We need a retainer that keeps a sleeve inside the skirt of a hydraulic valve body, 10,000 a year. Take the common axis as datum.

The body has a 14.3 mm bore with a groove 1.0 mm wide and 15.2 mm across its floor. Facing it, the sleeve has a groove 1.3 mm wide with a 13.4 mm floor. A blind hole in the sleeve's groove, 1.3 mm in diameter, ends 5.3 mm from the axis. A window in the skirt, about 4.9 mm long where it meets the body's groove, is the only way in. The fitter turns the sleeve to draw the retainer in, and turns it back to take it out.

The sleeve pulls outward with up to 920 N from its spring and the oil flow. The retainer sits in mineral oil.

A solid ring cannot pass the window, so this is a wire that winds in. It is 0.8 mm soft stainless 304: thin enough for both grooves, and soft enough to follow them as the sleeve turns.

One end is bent inward on a 0.8 mm radius with a 0.7 mm straight tail. That hook drops into the sleeve's hole and pulls the rest after it. The curl has a centreline radius of 7.1 mm, so the wire lies on the sleeve's groove floor and still stands 0.35 mm into the body's groove.

It covers 330°, about 41 mm of arc. The load shears it along that whole length: 920 N / (0.8 × 41) = 28 MPa. Cutting and bending the hook make the whole part. It is supplied straight behind the hook, since a finished curl would not feed through the window; the sleeve curls it to the drawn shape as it turns.

The part in OpenSCAD (millimetres):

```openscad
// Retaining wire, drawn as it lies once wound in.

$fn = 96;

MOUTH_BORE = 14.3;
WIRE_D = 0.8;
WIRE_ARC = 330;
HOOK_R = 0.8;
HOOK_L = 0.7;
WIRE_ROOM = 0.9;
WIRE_R = (MOUTH_BORE - WIRE_ROOM + WIRE_D) / 2;  // it hugs the sleeve, so that its ends pass under the window

eps = 0.01;
eps_angle = 0.1;  // overlap of the ring with the hook, in degrees

hook_start = [WIRE_R - HOOK_R - HOOK_L, -HOOK_R];

// Wire bent about the z axis, from the x axis on
module bend(r, angle) {
    rotate_extrude(angle = angle)
        translate([r, 0])
            circle(d = WIRE_D, $fn = 48);
}

module wire() {
    // straight end of the hook
    translate([hook_start[0], hook_start[1], 0])
        rotate([0, 90, 0])
            cylinder(d = WIRE_D, h = HOOK_L + eps, $fn = 48);

    // bend of the hook
    translate([WIRE_R - HOOK_R, 0, 0])
        rotate([0, 0, -90])
            bend(HOOK_R, 90);

    // ring
    rotate([0, 0, -eps_angle])
        bend(WIRE_R, WIRE_ARC + eps_angle, $fn = 192);
}

wire();
```
